- One of two parts that squeeze a battery's long walls. 40 a year.
- Datum: the guide rod's axis, on the inner face. The rod has an 8 x 3 mm spigot and a 32 mm collar, and is fixed for good.
- An air cylinder pulls inward with up to 1,234 N, 49 mm to one side and 14 mm above. Its 10 mm shoulder screw has a 16 x 4 mm head outside; an 18 mm spacer bears inside. The part must float 1 mm sideways there.
- A pad holder, 95 x 26 mm, has its lower edge 92 mm down. Its six M3 screws are 39 mm apart in rows 84 and 71 mm down. A taller pad may come, with a row 60 mm down.
- Thickness with the screw head: 15 mm at most, to enter the gap beside a battery.
- Acid drips.

The pad is far below the guide, so bending sets the thickness. Below the collar, 1,234 N x 65 mm = 80 N m acts on a plate 95 mm wide. At 8 mm thick S355 sees 79 MPa on average over that width, and the pad end gives about 0.15 mm. It also takes the screw head in a counterbore, so nothing stands out into the gap.

The outline is laser-cut: 95 mm wide to suit the pad holder, 119 mm high, with an ear at the top that reaches 61 mm out to the cylinder's screw.

The screw's hole is 12 mm and its counterbore 18 x 4 mm, both 2 mm over size. That gives the 1 mm float, so the piston rod isn't bent. A blind 8 mm hole locates the guide's spigot for welding. Nine M3 threads go right through, the top three being spare for the taller pad. The steel is painted after welding, with threads masked.

The model, in build123d:

```python
"""Jaw. The origin is the middle of its lower edge, on the inner face, 92 mm below the guide rod's axis; y points up, z outward."""

from build123d import *

X, Y, Z = Vector(1, 0, 0), Vector(0, 1, 0), Vector(0, 0, 1)
SIDES = (-1, 1)
DOWN = (Align.CENTER, Align.CENTER, Align.MAX)
OVER = Rot(180, 0, 0)


def seat(point, way):
    """A place whose z axis points along way: for a screw, out of the face that its head bears on."""
    return Location(Plane(origin=point, z_dir=way))


def facing_x(x, y, z):
    """For a plate that is drawn as seen from +x, and is thick toward +x."""
    return Location(Plane((x, y, z), x_dir=Y, z_dir=X))


beam_z = 255
clamp = dict(bore=50, rod=16, stroke=25, stages=1, side=65.5, corner=7, cap=13, length=70, out=6, port=9.73, square=46.5, mount=8,
             screws=[(a * u, b * v) for u, v in ((27.5, 13), (13, 27.5)) for a in SIDES for b in SIDES], screw=3)
clamp_x, clamp_y, clamp_z, clamp_rod_proud = -2, -49, 269, 8
clamp_rod_end = clamp["length"] + clamp_rod_proud + clamp["out"]
rod_screw_d = 10
rod_screw_l = 16
rod_head_d = 16
rod_head_h = 4
side_float = 1
jaw_t, jaw_w, jaw_bottom, jaw_step, jaw_top, jaw_ear, jaw_back, jaw_r = 8, 95, 163, 243, 282, 61, 28, 2
jaw_x = clamp_x + clamp_rod_end + rod_screw_l + rod_head_h - jaw_t
jaw_rows, jaw_pitch = (8, 21, 32), 39  # the top row is spare, for a taller pad
guide_spigot_d = 8
guide_spigot_l = 3
jaw_at = facing_x(jaw_x, 0, jaw_bottom)
jaw_holes = [jaw_at * Pos(k * jaw_pitch, row) * OVER for row in jaw_rows for k in (-1, 0, 1)]
rod_screw_at = seat((jaw_x + jaw_t - rod_head_h, clamp_y, clamp_z), X)


def profile(*corners):
    """A closed outline through corners (x, y) or (x, y, radius)."""
    with BuildSketch() as sketch:
        Polygon(*[c[:2] for c in corners], align=None)
        for corner in corners:
            if len(corner) == 3:
                fillet(sketch.vertices().sort_by_distance((*corner[:2], 0))[0], corner[2])
    return sketch.sketch if sketch.sketch.faces()[0].normal_at().Z > 0 else Sketch([-sketch.sketch.faces()[0]])


def half_section(*corners):
    """The section of a round piece about z, through corners (diameter, z) or (diameter, z, radius)."""
    return Plane.XZ * profile(*[(c[0] / 2, *c[1:]) for c in corners])


def holes(seats, d, depth, place=Location()):
    """Holes that go in from each seat, in the piece that stands at place."""
    with Locations(*[place.inverse() * s for s in seats]):
        Cylinder(d / 2, depth, align=DOWN, mode=Mode.SUBTRACT)


half, step, top = jaw_w / 2, jaw_step - jaw_bottom, jaw_top - jaw_bottom
with BuildPart() as part:
    extrude(profile((-half, 0, jaw_r), (half, 0, jaw_r), (half, step, jaw_r), (jaw_back, step, jaw_r), (jaw_back, top, jaw_r),
                    (-jaw_ear, top, jaw_r), (-jaw_ear, step, jaw_r), (-half, step, jaw_r)), jaw_t)
    holes(jaw_holes, 3, jaw_t, jaw_at)
    blind = half_section((0, 0), (guide_spigot_d, 0), (guide_spigot_d, guide_spigot_l + 0.5), (0, guide_spigot_l + 0.5 + 0.3 * guide_spigot_d))
    revolve(Pos(0, beam_z - jaw_bottom) * blind, Axis((0, beam_z - jaw_bottom, 0), Z), mode=Mode.SUBTRACT)  # locates the guide rod
    holes([rod_screw_at], rod_screw_d + 2 * side_float, jaw_t, jaw_at)
    holes([rod_screw_at * Pos(0, 0, rod_head_h)], rod_head_d + 2 * side_float, rod_head_h, jaw_at)

result = part.part
```
